Eight motor speed controllers stand in a sealed underwater housing with no moving air. Their heat has to reach the housing's end flange, which the sea cools.

Datum: the tray's top face, under the middle of the row; x across, y toward the flange, z up.

- Controllers: each 5.8 wide, 32 long, 17 high, standing on edge. Their supply outlets are in line with them, at 11 mm pitch.
- Flange: its face is at y = 62, with M3 threads at x = ±57, z = 13, 6 mm deep.
- Tray: 2 mm sheet, with holes for M3 screws from below at x = ±47, y = 0.
- Room: within 64.5 mm of the housing's axis, which runs at z = 5.
- Heat: 18 to 27 W in all.
- Dry air. The controllers must be replaceable one by one.
- 150 a year.

Air carries little heat here, so metal must run unbroken from the controllers to the flange. The part is milled from one block of 6061: a comb with two legs, and no joint between them.

The comb is 104 × 30 × 11 mm. Its eight slots are 6 mm wide, which leaves 0.2 mm for thermal paste, and stand on a 5 mm floor. They are 6 mm deep, so most of each controller can still be gripped and pulled out. An adhesive would set on some 530 mm² of each and hold it for good. The paste doesn't set; a dab of neutral-cure silicone at each end keeps the controller in its slot, and is cut to free it.

The legs, 10 × 22 mm, run outside the row to the flange. Less their screw holes they conduct at about 0.7 K/W together, or 19 K at 27 W. Comb, joints and flange bring the whole path to an estimated 1.8 K/W, to be tested. At 22 mm high, the legs' outer corners lie 64.3 mm from the axis, just inside the room.

Each leg is counterbored from behind to leave 30 mm under the screw's head, which a 35 mm screw suits. Two M3 threads beside the slots take the tray's screws.

CAD program (FreeCAD, mm):

```python
"""Heat spreader."""

import math

import FreeCAD as App
import Part
from FreeCAD import Vector

CLEAR = {2: 2.4, 2.5: 2.9, 3: 3.4, 4: 4.5, 5: 5.5, 10: 10.2, 16: 16.2}
SIDES = (1, -1)  # port, starboard
FRONT_TUBE = (-222, -17)
LAND = 10
TRAY_TOP = -5
FLANGE_Y = FRONT_TUBE[1] - LAND
ESC_PITCH = 11
ESC_Y = -89
ESC_X = [(k - 3.5) * ESC_PITCH for k in range(8)]
SPREADER, SPREADER_FLOOR, SPREADER_SLOT, SPREADER_BOLT_X = (104, 30, 11), 5, 6, 47
LEG_W, LEG_H, LEG_GRIP, LEG_FILLET = 10, 22, 30, 5.5
LEG_SCREWS = [(s * (SPREADER[0] + LEG_W) / 2, 8) for s in SIDES]


def rounded(points):
    """A flat outline from (x, y) or (x, y, corner radius) points."""
    corners = [Vector(p[0], p[1], 0) for p in points]
    bends = []
    for i, p in enumerate(points):
        corner = corners[i]
        if len(p) == 2:
            bends.append((corner, None, corner))
            continue
        r = p[2]
        u = (corners[i - 1] - corner).normalize()
        v = (corners[(i + 1) % len(corners)] - corner).normalize()
        half = u.getAngle(v) / 2
        trim = r / math.tan(half)
        middle = corner + (u + v).normalize() * (r / math.sin(half) - r)
        bends.append((corner + u * trim, middle, corner + v * trim))
    edges = []
    for i, (start, middle, end) in enumerate(bends):
        edges.append(Part.LineSegment(bends[i - 1][2], start).toShape())
        if middle is not None:
            edges.append(Part.Arc(start, middle, end).toShape())
    return Part.Face(Part.Wire(edges))


def drum(d, z0, z1, at=((0, 0),)):
    """Upright cylinders from z0 to z1."""
    return [Part.makeCylinder(d / 2, z1 - z0, Vector(x, y, z0)) for x, y in at]


def slab(x, y, z):
    """A box between two values on each axis."""
    return Part.makeBox(x[1] - x[0], y[1] - y[0], z[1] - z[0], Vector(x[0], y[0], z[0]))


def bores(places, d, depth):
    """Holes that go into the part from each place, along y."""
    return [Part.makeCylinder(d / 2, depth, place, Vector(0, 1, 0)) for place in places]


HEAD_ROOM = 6
SPREADER_BOLTS = [(s * SPREADER_BOLT_X, ESC_Y) for s in SIDES]
LEG_X, LEG_END = SPREADER[0] / 2, FLANGE_Y - ESC_Y
SPREADER_OUTLINE = [(s * x, *rest) for s in SIDES for x, *rest in
                    ((LEG_X + LEG_W, -SPREADER[1] / 2), (LEG_X + LEG_W, LEG_END), (LEG_X, LEG_END), (LEG_X, SPREADER[1] / 2, LEG_FILLET))[::s]]
LEG_HOLES = [Vector(x, -SPREADER[1] / 2, z - TRAY_TOP) for x, z in LEG_SCREWS]
LEG_L = LEG_END + SPREADER[1] / 2

_, length, h = SPREADER
comb = rounded(SPREADER_OUTLINE).extrude(Vector(0, 0, LEG_H))
comb = comb.cut(slab((-LEG_X, LEG_X), (-length, LEG_END), (h, LEG_H)))
comb = comb.cut([slab((x - SPREADER_SLOT / 2, x + SPREADER_SLOT / 2),
                      (-length / 2, length / 2),
                      (SPREADER_FLOOR, SPREADER_FLOOR + h)) for x in ESC_X])
comb = comb.cut(drum(3, 0, h, [(x, 0) for x, _ in SPREADER_BOLTS]))
comb = comb.cut(bores(LEG_HOLES, CLEAR[3], LEG_L))
comb = comb.cut(bores(LEG_HOLES, HEAD_ROOM, LEG_L - LEG_GRIP))

result = comb.removeSplitter()
Part.show(result)
```
